Three upright batteries, 434 wide, are strapped against this backrest in a wall cabinet; it goes in through an opening of 556 x 756, must conduct to its earthed supports, and 1,000 are needed a year. Measured from the cabinet's middle, it sits on six M8 studs, 260 either side at 355 above, 30 below and 355 below, which hold its rear face 8.5 off the cabinet's back, and it takes four M6 clinch nuts of 8.7 shank, 256.5 to the left and 236.5 to the right at heights of 0 and 30, where the strap pulls forward with 300 N a side. Wall bolts at 280 by 380 in the four corners need a clear radius of 18 for washers and socket.

Galvanised DX51D, 1.9 thick, needs no paint, but the studs are powder-coated with the cabinet, and a coated seat insulates. Their threads and the shoulders that the panel rests on must be masked before coating; each stud's seat is then also an earth contact. The panel is cut by laser and folded.

At 550 x 736 it passes the opening and leaves 8 of sheet above the top stud holes and below the bottom ones. Both upright edges fold back into flanges that stiffen it along its height. They reach 9.5 from the front face and so end 0.9 before the cabinet's back.

The wall bolts shape the corners. The flange is notched away over the last 35, 5 deep, and the corner is rounded to 12, which leaves 20.6 from each bolt's axis.

The stud holes are 10 across, 1 mm of play each way for welded studs. The strap's lower nuts lie only 30 higher than the middle pair of studs, so its pull has only a short way through the sheet.

The model, in build123d:

```python
"""Rear panel. The modules' backrest; its notched, rounded corners let the wall bolts' washers and a socket pass."""

from math import radians, tan
from build123d import *

T = 1.52
PANEL_T, PANEL_R = 1.9, 2
BUTTON = {4: (7.6, 2.2, 2.5), 5: (9.5, 2.75, 3), 6: (10.5, 3.3, 4)}  # head across, head high, key
CLINCH_SHANK = (8.7, 0.9)
HEIGHT = 800
GLAND_GAP = 2
BASE = BUTTON[5][1] + T + GLAND_GAP  # the body's underside, over the gland plate's screw heads
MID = BASE + HEIGHT / 2
PANEL_W, PANEL_H, PANEL_FLANGE, PANEL_HOLE, PANEL_NOTCH, PANEL_CORNER = 550, 736, 9.5, 10, (5, 35), 12
PANEL_STUDS = [(x, z) for x in (-260, 260) for z in (-355, -30, 355)]  # the middle pair takes the strap's pull
MODULE_W = 434
MODULE_X = -10
GUIDE_PLAY = 4.5
STRAP_Z = BASE + 415
STRAP_T = 1.5
BAY_PLAY = GUIDE_PLAY + 2.5
ANCHOR_X = MODULE_W / 2 + BAY_PLAY + STRAP_T
ANCHOR_HOLES = [(21, z) for z in (-15, 15)]


def folded(points, t, r, plane=Plane.XY):
    """The section of a sheet t thick, bent at the corners of its middle line with the inner radius (or radii) r."""
    path = [Vector(p) for p in points]
    ways = [(b - a).normalized() for a, b in zip(path, path[1:])]
    half = [Vector(-w.Y, w.X) * t / 2 for w in ways]
    radii = r if isinstance(r, list) else [r] * (len(path) - 2)
    with BuildSketch(plane) as section:
        with BuildLine():
            for side in (1, -1):
                last = path[0] + half[0] * side
                for k, radius in enumerate(radii):
                    setback = (radius + t / 2) * tan(radians(ways[k].get_angle(ways[k + 1]) / 2))
                    start = path[k + 1] - ways[k] * setback + half[k] * side
                    if (start - last).length > 1e-6:
                        Line(last, start)
                    last = path[k + 1] + ways[k + 1] * setback + half[k + 1] * side
                    TangentArc(start, last, tangent=ways[k])
                Line(last, path[-1] + half[-1] * side)
            for k in (0, -1):
                Line(path[k] + half[k], path[k] - half[k])
        make_face()
    return section.sketch


def across(y):
    """The plane parallel to the door at y; it looks toward the front."""
    return Plane.XZ.offset(-y)


x = (PANEL_W - PANEL_T) / 2
with BuildPart() as panel:
    extrude(folded([(-x, PANEL_FLANGE), (-x, PANEL_T / 2), (x, PANEL_T / 2), (x, PANEL_FLANGE)], PANEL_T, PANEL_R), PANEL_H / 2, both=True)
    with BuildSketch(across(PANEL_FLANGE)):
        with Locations(PANEL_STUDS):
            Circle(PANEL_HOLE / 2)
        with GridLocations(PANEL_W, PANEL_H, 2, 2):
            Rectangle(2 * PANEL_NOTCH[0], 2 * PANEL_NOTCH[1])
        with Locations([(MODULE_X + s * (ANCHOR_X + dx), STRAP_Z - MID + dz) for s in (-1, 1) for dx, dz in ANCHOR_HOLES]):
            Circle(CLINCH_SHANK[0] / 2)
    extrude(amount=PANEL_FLANGE, mode=Mode.SUBTRACT)
    ends = panel.edges().filter_by(Axis.Y).group_by(Axis.Z)
    fillet(ends[0] + ends[-1], PANEL_CORNER)

result = panel.part
```
